This small gear carries a servo's first wheel and drives the second. It spins freely on another gear's shaft.

- Datum: top of the bush that it rests on, z up.
- Shaft through it: 2.19 mm across, hardened. A shoulder lies above at z = 3.25, with a 0.25 mm radius where the shaft meets it.
- First wheel, to be fixed to it: aluminium disc, bore 3.5 mm, 1.1 mm thick, underside at z = 0.05.
- Driven wheel: 49 teeth, module 0.3, 20°, profile shift -0.6, axis 9 mm away, teeth from z = 1.45 to 2.95.
- Torque 0.05 N m at stall; about 4,900 rpm at full speed, greased.
- The shop can't grind hardened bores under about 3 mm.
- 5,000 a year.

9 mm between axes at module 0.3 gives 60 teeth, so 11 fall to this gear. With a profile shift of 0.6 the root is 2.91 mm across, which leaves 0.33 mm round the bore. At the upper end the bore's 0.2 mm chamfer, which clears the radius at the shaft's shoulder, thins this to 0.13 mm, just above the driven wheel's teeth. That rim is the tightest point of the part.

The bore has to be finished before hardening. I ream it to 2.25 mm, and the 0.06 mm of play on the shaft absorbs distortion.

The teeth are hobbed from end to end in 16MnCr5. Over the lowest 1.1 mm their tips are ground down to 3.535 mm. These hard lands press into the softer wheel's 3.5 mm bore and carry the torque without a key.

A length of 3.15 mm leaves 0.1 mm between bush and shoulder. Both end faces are ground, as they take the thrust.

The part in FreeCAD (millimetres):

```python
"""First pinion. Its origin is the middle of its underside, 0.05 mm above the brief's datum."""

import math
import FreeCAD as App
import Part
from FreeCAD import Vector

stage_2 = (0.3, 11, 49, 0.6, 0.04)
pressure_angle, tip_relief, root_fillet = 20, 0.15, 0.32


def pinion_of(stage):
    """Module, teeth, shift, outside diameter and the gear's half of the backlash; the tips are shortened to keep their land."""
    module, teeth, _, shift, backlash = stage
    return module, teeth, shift, round(module * (teeth + 2 + 2 * shift - 2 * tip_relief), 2), backlash / 2


bore_d, bore_chamfer = 2.25, 0.2
first_face, first_l, first_bore = 1.1, 3.15, 3.5
stub_press, stub_chamfer = 0.035, 0.2


def polar(r, angle):
    return Vector(r * math.cos(angle), r * math.sin(angle), 0)


def turned(*profile):
    """A solid of revolution about Z from the (radius, z) corners of its section."""
    # drawn on the -X side, where the seam falls in a gap between the teeth
    points = [Vector(-x, 0, z) for x, z in profile]
    face = Part.Face(Part.makePolygon(points + points[:1]))
    return face.revolve(Vector(0, 0, 0), Vector(0, 0, 1), 360)


def half_tooth(gear, r):
    """Half the angle that an involute tooth takes up at radius r."""
    module, teeth, shift, _, thinning = gear
    alpha = math.radians(pressure_angle)
    beta = math.acos(min(1, module * teeth / 2 * math.cos(alpha) / r))
    thickness = module * (math.pi / 2 + 2 * shift * math.tan(alpha)) - thinning
    return thickness / (module * teeth) + math.tan(alpha) - alpha - math.tan(beta) + beta


def toothed(gear):
    """The outline of a spur gear, with a tooth on +X."""
    module, teeth, shift, outside, _ = gear
    root, tip = module * (teeth / 2 + shift - 1.25), outside / 2
    round_off = root_fillet * module
    start = root + round_off
    flank = [(r, half_tooth(gear, r)) for r in (start + (tip - start) * t for t in (0, 0.15, 0.4, 0.7, 1))]
    waist, land = flank[0][1], flank[-1][1]
    foot = waist + round_off / root
    pitch = 2 * math.pi / teeth
    edges = []
    for i in range(teeth):
        middle = i * pitch
        for side in (-1, 1):
            curve = Part.BSplineCurve()
            curve.interpolate([polar(r, middle + side * half) for r, half in flank])
            edges.append(curve.toShape())
            edges.append(Part.Arc(
                polar(start, middle + side * waist),
                polar(root + 0.32 * round_off, middle + side * (waist + 0.32 * round_off / root)),
                polar(root, middle + side * foot),
            ).toShape())
        edges.append(Part.Arc(polar(tip, middle - land), polar(tip, middle), polar(tip, middle + land)).toShape())
        # the root, as far as the next tooth
        edges.append(Part.Arc(
            polar(root, middle + foot),
            polar(root, middle + pitch / 2),
            polar(root, middle + pitch - foot),
        ).toShape())
    return Part.Face(Part.Wire(Part.sortEdges(edges)[0]))


def pinion(stage, long, wheel_bore, stub_l):
    """A pinion's teeth. At one end they are ground down, and their lands are a press fit in the wheel's bore."""
    gear = pinion_of(stage)
    r, outside = (wheel_bore + stub_press) / 2, gear[3]
    stub = turned((r - stub_chamfer, 0), (outside, 0), (outside, stub_l), (r, stub_l), (r, stub_chamfer))
    return toothed(gear).extrude(Vector(0, 0, long)).cut(stub)


r = bore_d / 2  # too small to grind: reamed before hardening, with play for the distortion
bore = turned((0, 0), (r, 0), (r, first_l - bore_chamfer), (r + bore_chamfer, first_l), (0, first_l))

result = pinion(stage_2, first_l, first_bore, first_face).cut(bore)
Part.show(result)
```
